An air cylinder has to stand 51 mm clear of the column that carries it, and this block fills the distance.

Datum: the cylinder's lower end, at mid-width; x right, z up.

Requirements:
- Front, against the cylinder: M5 screws come through the cylinder at x = ±20.5, z = 20 and 67, and reach 8 mm into the block. Two 5 mm dowels stand 6 mm out of the cylinder at x = ±20.5, z = 43.5.
- Rear, against a column 52 mm wide: M6 screws come through the column at x = ±11, z = 23 and 63, and reach 12 mm into the block. The column has a 5 mm dowel hole at x = 0, z = 10, and an upright slot at x = 0, z = 75.
- Front and rear faces are parallel, since they set the ram upright.
- Load: the cylinder is pushed up with 483 N on its axis, 75 mm in front of the column.
- Make 30 a year.

At the column the load makes 483 × 75 = 36.2 Nm, which tries to open the joint at the bottom. Taken about the block's top edge, each lower M6 screw sees about 260 N. That is little, so the screws' places set the size and not the stress.

I use a solid block, 52 × 51 × 85 mm. The width matches the column and leaves 3 mm of metal outside the M5 threads. The height leaves 10 mm beyond each rear dowel's centre.

It is milled from 6061 on two sides. Hollowing it would save part of 0.6 kg and cost machine time on every piece.

In front, one reamed hole places the cylinder, and a slot lying along x sets its angle without fighting the dowels' spacing. At the rear, two reamed holes hold pressed dowels for the column. M6 threads are 15 mm deep and M5 threads 11 mm.

The part in CadQuery (millimetres):

```python
"""Spacer block."""

import cadquery as cq

COARSE = {3: 0.5, 4: 0.7, 5: 0.8, 6: 1, 8: 1.25}
LEAD_IN = 0.4
DRILL_POINT = 0.3
DOWEL = 5
DOWEL_DEEP = 6.5
DOWEL_SLOT_L = 6  # 5 H8 wide: it clocks the piece, and lets the dowels' distance stray 0.5 either way
EDGE_BREAK, CORNER_R = 0.4, 1  # rims and corners of the milled blocks


def turned(profile):
    """A hole's cutter, with its mouth at the origin and z pointing out of the face."""
    return cq.Workplane("XZ").polyline(profile).close().revolve(360, (0, 0, 0), (0, 1, 0)).val()


def tapped(d, depth):
    pitch = COARSE[d]
    drill_d, drill_depth = round(d - pitch + 0.01, 1), depth + 2.5 * pitch
    return turned([
        (0, 0), (d / 2, 0), (d / 2, -depth),
        (drill_d / 2, -depth), (drill_d / 2, -drill_depth),
        (0, -drill_depth - DRILL_POINT * drill_d),
    ])


def reamed(d, depth):
    drill_d, drill_depth = round(d - (0.1 if d < 6 else 0.2), 1), depth + 1
    return turned([
        (0, 0), (d / 2 + LEAD_IN, 0), (d / 2, -LEAD_IN), (d / 2, -depth),
        (drill_d / 2, -depth), (drill_d / 2, -drill_depth),
        (0, -drill_depth - DRILL_POINT * drill_d),
    ])


def holes(face, at, cutter):
    """The cutter, set at each point of a face."""
    return cq.Workplane(face).pushPoints(at).eachpoint(lambda loc: cutter.moved(loc), True)


COLUMN_W = 52
COLUMN_FRONT = 75
BODY_D = 48
BODY_SCREW_AT = [(s * 20.5, z) for s in (-1, 1) for z in (20, 67)]
BODY_DOWEL_AT = [(-20.5, 43.5), (20.5, 43.5)]
SPACER_H, SPACER_PITCH = 85, 40
SPACER_AT = [(s * 11, 23 + k * SPACER_PITCH) for k in range(3) for s in (-1, 1)]  # the column's top pair stays empty
SPACER_DOWEL_AT = [(0, 10), (0, 75)]

# both faces are seen from outside, with z up; the front's patterns are symmetric in x
front = cq.Plane(origin=(0, COLUMN_FRONT, 0), xDir=(-1, 0, 0), normal=(0, 1, 0))
back = cq.Plane(origin=(0, BODY_D / 2, 0), xDir=(1, 0, 0), normal=(0, -1, 0))

spacer = (
    cq.Workplane("XY")
    .box(COLUMN_W, COLUMN_FRONT - BODY_D / 2, SPACER_H, centered=(True, False, False))
    .translate((0, BODY_D / 2, 0))
    .edges("|Y").fillet(CORNER_R)
    .faces("|Y").edges().chamfer(EDGE_BREAK)
)

spacer = (
    spacer
    .cut(holes(front, SPACER_DOWEL_AT, reamed(DOWEL, DOWEL_DEEP)))
    .cut(holes(front, SPACER_AT[:4], tapped(6, 15)))
    .cut(holes(back, BODY_SCREW_AT, tapped(5, 11)))
    .cut(holes(back, BODY_DOWEL_AT[:1], reamed(DOWEL, DOWEL_DEEP)))
)

# Takes the second dowel that stands in the mating piece: a slot that points at the reamed hole
slot_x, slot_z = BODY_DOWEL_AT[1]
slot_plane = cq.Plane(origin=(slot_x, BODY_D / 2, slot_z), xDir=(1, 0, 0), normal=(0, 1, 0))
slot = cq.Workplane(slot_plane).slot2D(DOWEL_SLOT_L, DOWEL).extrude(DOWEL_DEEP)
slot_lead_in = (
    cq.Workplane(slot_plane)
    .slot2D(DOWEL_SLOT_L + 2 * LEAD_IN, DOWEL + 2 * LEAD_IN)
    .extrude(LEAD_IN, taper=45)
)

result = spacer.cut(slot).cut(slot_lead_in)
```
